The rear wall of a small walking robot's torso. It joins both hip servos to the shoulder mounts and carries the controller. Datum: midway between the hip axes, x across, z up, in mm.

- Hip servos: axes at x = ±33.5, z = 0, cases upright against the plate's inner face. Case holes lie 12.5 and 27.5 above each axis, 7.5 either side. Each servo gives up to 1.67 N m about its axis.
- A 20 mm disc turns on each hip axis, its inner face only 1.9 off the case. The points of its four screws, on a 14 mm circle, stand 0.9 out of that face.
- Shoulder mounts: M3 at x = ±50, z = 60 and 80. Their outer faces are at x = ±58.8.
- Controller posts: M3 at x = ±30, z = 41 and 88.
- Cover posts: M2 at x = ±38, z = 65.3 and 87.8.
- Four 7 mm cable bundles need anchoring: at x = ±43, z = 70.5, running across, and at x = ±40.5, z = 41, running upward.
- A power lead with a 15.5 x 8.1 plug comes through near x = -18.6, at the top.
- Top limit z = 92. Dry rooms; 1,000 a year.

Every neighbour meets this wall in one plane, so it can stay a flat laser-cut sheet of 1.52 mm 5052-H32, with no bends to hold to tolerance.

The turning discs shape the lower edge. Between case and disc there is 1.9 mm, so the sheet would clear the disc by under 0.4 mm, and the disc's screw points, which stand out 0.9 mm, would strike it. I cut the edge back to at least 11.3 mm from each hip axis, which clears the 10 mm disc radius. A narrow slot runs on up between the screws.

At worst each servo's whole torque enters here, through four screws 10.6 mm from their common centre: 1,670 / (4 x 10.6) = 39 N a screw at stall.

From the hips the sides widen to the mounts' outer faces. Pairs of slots let a cable tie hold each bundle, so a limb's pull ends here and not at the plugs. A notch 13.5 wide and 16 deep in the top edge passes the power plug on edge. The plate also has the horn-face hole pattern and three 2.5 mm holes.

CAD program (CadQuery, mm):

```python
"""Torso plate. Carries the board; the power lead comes to it through the notch.

Drawn flat: y is up, and the inner face is on z = 0.
"""

import cadquery as cq

SHEET = 1.52  # 0.060 inch stock
SCREW_HOLE = 2.4  # clearance for 2 mm screws
CASE_HIGH = 40.5
CASE_FACE = CASE_HIGH / 2
HORN_FACE = CASE_FACE + 7.2
INNER_PAIR = [(12.5, -7.5), (12.5, 7.5)]  # idler face, 15 x 15
TAIL_PAIR = [(27.5, -7.5), (27.5, 7.5)]
HORN_PAIR = [(20.3, -7), (20.3, 7)]  # horn face, 14 across and 7 along
HORN_TAIL = [(27.3, 0)]
IDLER_HOLES, HORN_HOLES = INNER_PAIR + TAIL_PAIR, HORN_PAIR + HORN_TAIL
HIP_X = 33.5
SHOULDER_X = 64.5
MOUNT_X = SHOULDER_X - HORN_FACE + CASE_FACE + SHEET
DECK_Z = 91.5
MOUNT_SCREWS = [(x * 50, z) for x in (-1, 1) for z in (60, 80)]
PLATE_EDGE = [(0, -9), (19, -9), (22, 4), (22, 5), (30, 12.5), (30, 23), (37, 23), (37, 12.5), (41, 8.5), (44.5, 8.5), (MOUNT_X, 55), (MOUNT_X, DECK_Z), (0, DECK_Z)]
PLATE_HOLES = [(-10, -3), (10, -3), (0, 20.5)]
M3_HOLE = 3.4
BACK_SCREWS = [(x * 38, z) for x in (-1, 1) for z in (65.3, 87.8)]
BOARD_Z = 64.5
BOARD_SCREWS = [(x * 30, y * 23.5) for x in (-1, 1) for y in (-1, 1)]
BOARD_POSTS = [(x, BOARD_Z + y) for x, y in BOARD_SCREWS]
POWER_PADS = [(-22.2, 23), (-15, 23)]
WRAP_D = 7
TIE_THICK = 0.9
TIE_SLOT = (3.2, 1.5)
ARM_GRIP, LEG_GRIP = (43, 70.5), (40.5, 41)  # ties through the torso plate keep the limbs' pull off the plugs
POWER_NOTCH = (13.5, 16)
SIDES = (-1, 1)  # left, right


def plate_blank(servo_holes, cover_screws):
    """The plate's outline, and the holes for servos, mounts and cover posts."""
    edge = PLATE_EDGE[1:-1]
    servo_screws = [(side * HIP_X + across, up) for side in SIDES for up, across in servo_holes]
    return (
        cq.Workplane("XY")
        .polyline(edge + [(-x, y) for x, y in reversed(edge)])
        .close()
        .extrude(SHEET)
        .edges("|Z")
        .fillet(1)
        .pushPoints(servo_screws + cover_screws)
        .circle(SCREW_HOLE / 2)
        .cutBlind(SHEET)
        .pushPoints(PLATE_HOLES)
        .circle(2.5 / 2)
        .cutBlind(SHEET)
        .pushPoints(MOUNT_SCREWS)
        .circle(M3_HOLE / 2)
        .cutBlind(SHEET)
    )


def tie_slots(wide):
    """Two slots, for a tie round something so wide."""
    return (
        cq.Workplane("XY")
        .rarray(1, wide + TIE_THICK, 1, 2)
        .rect(*TIE_SLOT)
        .extrude(SHEET)
        .edges("|Z")
        .fillet(0.3)
    )


plate = (
    plate_blank(IDLER_HOLES + HORN_HOLES, BACK_SCREWS)
    .pushPoints(BOARD_POSTS)
    .circle(M3_HOLE / 2)
    .cutBlind(SHEET)
)

for (x, z), turn in ((ARM_GRIP, 0), (LEG_GRIP, 90)):
    slots = tie_slots(WRAP_D).rotate((0, 0, 0), (0, 0, 1), turn)
    for side in SIDES:
        plate = plate.cut(slots.translate((side * x, z, 0)))

notch = (
    cq.Workplane("XY")
    .center(sum(x for x, _ in POWER_PADS) / 2, DECK_Z)
    .rect(POWER_NOTCH[0], 2 * POWER_NOTCH[1])
    .extrude(SHEET)
    .edges("|Z")
    .fillet(3)
)

result = plate.cut(notch)
```
